This piece holds a speed encoder behind a wheel motor. Datum: the motor's mounting face and its shaft axis, with distances measured back from the face.

The motor is 43 mm across and 16 mm long, and its outside spins. Its rear shaft ends at 24 mm. The encoder is 22 mm across and 8 mm thick, and its rear face lies at 25.5 mm. That face has a 7 mm pilot, 1.5 mm long, and two M2 threads at radius 7.5. Its cable must leave in either of two directions, 90° apart, so that one design suits all four motors.

The motor's bracket has, in the datum face, an M3 thread 30.7 mm below the axis and 2.5 mm dowels 25.7 and 35.7 mm below, which stand out 4 mm. The base plate is 44.2 mm below. A kicker fills everything more than 20.3 mm back and more than 20.2 mm below the axis. Expect knocks; 24 a year.

The encoder must stay on the shaft's axis, yet the only fixing is below a spinning motor. One milled piece of 6061 aluminium avoids a joint in between.

An arm 9 mm wide and 15 mm high runs back under the motor, with 1.7 mm to spare. A 3 mm riser climbs behind the rotor, 1 mm clear of it. The kicker blocks the straight way further back, so a 4 mm high bridge steps over it, 16.7 mm below the axis at its lowest, to a 2 mm plate behind the encoder.

A 7.02 mm bore centres the pilot. Four 2.4 mm holes at 90° let the two screws fit either cable direction. The two dowels set the position, and one long countersunk M3 through the arm only has to clamp.

The model, in CadQuery:

```python
"""Encoder mount. The origin is on the motor's axis, in the plate's rear face, 27.5 mm behind the motor's mounting face; z runs toward that face and y up. The arm passes under the rotor, the riser behind it, and the bridge under the encoder."""

import cadquery as cq

DOWEL_L = 8
AXLE_Z = 26
LEAD_IN = 0.3
MODULE = 0.6
PINION_TEETH = 14
GEAR_TEETH = 70
CENTRES = MODULE * (PINION_TEETH + GEAR_TEETH) / 2
MOTOR_Z = AXLE_Z + CENTRES
MOTOR_R = 55  # centre of the robot to the motor's face
ENCODER_R = 29.5
ENCODER_PILOT_D = 7
ENCODER_SCREW_R = 7.5
MOUNT_T, MOUNT_HALF, MOUNT_ARM_HALF, RISER_R, RISER_T = 2, 9, 4.5, 35, 3
MOUNT_ARM_LOW, MOUNT_ARM_TOP, BRIDGE_LOW, BRIDGE_TOP = 13, 28, 34.5, 38.5
MOUNT_SCREW_Z, MOUNT_DOWEL_D, MOUNT_DOWEL_ZS = 20.5, 2.5, (15.5, 25.5)
MOUNT_R = ENCODER_R - MOUNT_T
CLEAR = {2: 2.2, 2.5: 2.7, 3: 3.2, 4: 4.3}
SINK = {2: 4.5, 2.5: 5.6, 3: 6.8, 4: 9}  # ISO 10642

MOUNT_L, RISER_Z = MOTOR_R - MOUNT_R, RISER_R - MOUNT_R
MOUNT_HOLE_D = 2.4


def led_in_hole(part, d, depth):
    """Holes with a 45 degree lead-in at the part's current points."""
    return part.cskHole(d, d + 2 * LEAD_IN, 90, depth)


def mount_blank():
    side = [(MOUNT_ARM_HALF, MOUNT_ARM_LOW - MOTOR_Z), (MOUNT_ARM_HALF, -MOUNT_HALF - 6), (MOUNT_HALF, 1 - MOUNT_HALF), (MOUNT_HALF, MOUNT_HALF)]
    return (
        cq.Workplane("XY")
        .polyline(side + [(-x, y) for x, y in reversed(side)])
        .close()
        .extrude(MOUNT_L)
        .edges("|Z")
        .filter(lambda e: abs(e.Center().y - side[1][1]) < 1e-3)
        .fillet(6)
        .edges("|Z")
        .filter(lambda e: e.Center().x ** 2 > MOUNT_HALF ** 2 - 1e-3)
        .fillet(3.5)
    )


p = mount_blank()
for height, z in ((MOUNT_ARM_TOP, RISER_Z + RISER_T), (BRIDGE_TOP, MOUNT_T)):
    p = p.cut(
        cq.Workplane("XY", origin=(0, height - MOTOR_Z, z))
        .box(2 * MOUNT_HALF, MOTOR_Z, MOUNT_L, centered=(True, False, False))
    )
p = p.cut(
    cq.Workplane("XY", origin=(0, BRIDGE_LOW - 2 * MOTOR_Z, 0))
    .box(2 * MOUNT_HALF, MOTOR_Z, RISER_Z, centered=(True, False, False))
)

# encoder pilot and screws
plate = cq.Workplane("XY", origin=(0, 0, MOUNT_T))
p = led_in_hole(p.copyWorkplane(plate).pushPoints([(0, 0)]), ENCODER_PILOT_D + 0.02, MOUNT_T)
p = p.copyWorkplane(plate).polarArray(ENCODER_SCREW_R, 45, 360, 4).hole(MOUNT_HOLE_D, MOUNT_T)

# mounting screw, sunk into the riser's rear face
riser = cq.Workplane(cq.Plane(origin=(0, MOUNT_SCREW_Z - MOTOR_Z, RISER_Z), xDir=(1, 0, 0), normal=(0, 0, -1)))
p = p.copyWorkplane(riser).pushPoints([(0, 0)]).cskHole(CLEAR[3], SINK[3], 90, MOUNT_L - RISER_Z)

# blind reamed dowel holes with a lead-in, and the drilled ends under them
front = cq.Workplane("XY", origin=(0, 0, MOUNT_L))
dowels = [(0, z - MOTOR_Z) for z in MOUNT_DOWEL_ZS]
dowel_depth = DOWEL_L / 2 + 0.6
p = led_in_hole(p.copyWorkplane(front).pushPoints(dowels), MOUNT_DOWEL_D + 0.02, dowel_depth)
p = p.copyWorkplane(front).pushPoints(dowels).hole(MOUNT_DOWEL_D - 0.2, dowel_depth + 0.8)

result = p
```
